A 46 mm long core of these sheets sits on a servo motor's shaft and carries ten bonded arc magnets, each with an inner radius of 12.32 and spanning 32°. The shaft's seat is 17.05 across, and the core passes on up to 3.82 N·m to it. The magnets' field through the core is steady; about 5.5 million sheets are needed a year.

Because the field hardly changes, thin low-loss sheet would be wasted here. I take 0.5 mm M400-50A, which needs fewer strokes for the same length.

Bore and outline are punched together in a compound die. That keeps them concentric, and the magnets with them. The 17.03 bore gives a 0.02 press on the seat. That swells the outside of 24.58 by about 0.014, and leaves 0.02 of glue under each magnet. Between them lie 3.8 mm of steel for the flux.

A plain 17 bore, with a press of 0.05, is too heavy. Reckoned as elastic, it pulls the steel at the bore to about 460 MPa, and this sheet yields at little over 300. It also swells the outside by about 0.035, or 0.017 a side, which leaves the glue only 0.013. The press of 0.02 pulls the bore to about 180 MPa, and still holds over 100 N·m at a friction of 0.1.

The magnets leave gaps of 4°, about 0.86 mm at their inner radius. A rib 0.75 wide stands in each gap and spaces them without a jig. It is only 0.6 high against magnets that reach much further out, so little flux leaks through it. Its corners are rounded to 0.25 for the punch.

The model, in build123d:

```python
"""Rotor lamination."""

from build123d import *

PUNCH_CORNER = 0.25
POLES = 10
CORE_BORE = 17.03  # a press of 0.02 on the shaft's seat; 0.05 would make the sheet yield
CORE_D = 24.58  # swells by 0.014 on the shaft, and leaves the glue its 0.02
CORE_SHEET = 0.5  # the flux in the core is steady
MAGNET_RIB = (0.75, 0.6)

with BuildPart() as sheet:
    with BuildSketch():
        Circle(CORE_D / 2)
        with PolarLocations(CORE_D / 2, POLES, 180 / POLES):  # ribs that space the magnets
            RectangleRounded(2 * MAGNET_RIB[1], MAGNET_RIB[0], PUNCH_CORNER)
        Circle(CORE_BORE / 2, mode=Mode.SUBTRACT)
    extrude(amount=CORE_SHEET)

result = sheet.part
```
